Two magnetic loops stand side by side in a three-phase transformer, each passing through two finished coils, with a third loop round both; 800 are needed a year. From the middle of a loop's window, the coils' centres are 94 to each side; each coil has 3.9 V a turn at 60 Hz and an opening 74 wide and 150 deep between wedges, which two loops share with 1 mm of banding between them, and coils and end blocks together stand 284 high. The third loop leaves 377 x 356 for the pair, a clamp bolt in a 13.5 mm sleeve passes from front to rear 85.5 outward and 168.5 down, clear of a 0.5 mm band, and the loop's lower side carries 320 N of coil weight in a hard set-down.

The coils are wound before the core goes in, so the loop must open and close again. It is wound from 0.3 mm strip, each turn cut once, then pressed rectangular and annealed to relieve the bending. Grain-oriented steel suits a wound loop, because the flux follows the grain all the way round.

Two builds of 35 with the band between them make 71, which enters the 74 opening. A leg then has about 101 cm² of iron: 3.9 / (4.44 × 60 × 0.0101) = 1.45 T. Each loop runs at 2/√3 of that, about 1.7 T.

The cuts lie in the lower side, in two flights of 13 steps, 7 apart. That spreads them over 84 of the 87 that is flat, so no butt falls in a bend.

The window is 117 x 284 with corners of 15, which makes the outer corners 50. The bolt's sleeve then clears the band by 1.8. With window corners of 6 the sleeve would not fit.

CAD program (CadQuery, mm):

```python
"""Inner core loop. Lies round one window and passes through two coils."""

import cadquery as cq

BUILD = 35
STRIP_W = 150
WINDING_H, MARGIN = 240, 10
COIL_H = WINDING_H + 2 * MARGIN


def grown(outline, by):
    """An outline (half width, half depth, corner radius) with a layer wound on it."""
    return tuple(round(size + by, 2) for size in outline)


COIL_PITCH = 188
BLOCK_T = 12
WINDOW_R = 15
LOOP_PLAY = 1
WINDOW_W, WINDOW_H = COIL_PITCH - 2 * BUILD - LOOP_PLAY, COIL_H + 2 * BLOCK_T
JOINT_BOOKS, JOINT_STEPS, JOINT_LAP, JOINT_GAP = 2, 13, 7, 1.5  # step-lap joint: flights of butts, each through about four turns


def layer(inside, build):
    """The ring that a layer fills round an outline."""
    outer, inner = (
        cq.Workplane("XZ").box(2 * x, 2 * y, STRIP_W).edges("|Y").fillet(r)
        for x, y, r in (grown(inside, build), inside)
    )
    return outer.cut(inner)


window_w = WINDOW_W
window_h = WINDOW_H
window_r = WINDOW_R

packets = JOINT_BOOKS * JOINT_STEPS
packet_t = BUILD / packets
loop = layer((window_w / 2, window_h / 2, window_r), BUILD)
joint = (
    cq.Workplane("XZ")
    .pushPoints([((n % JOINT_STEPS - JOINT_STEPS // 2) * JOINT_LAP, -window_h / 2 - (n + 0.5) * packet_t) for n in range(packets)])
    .box(JOINT_GAP, packet_t, STRIP_W)
)

result = loop.cut(joint)
```
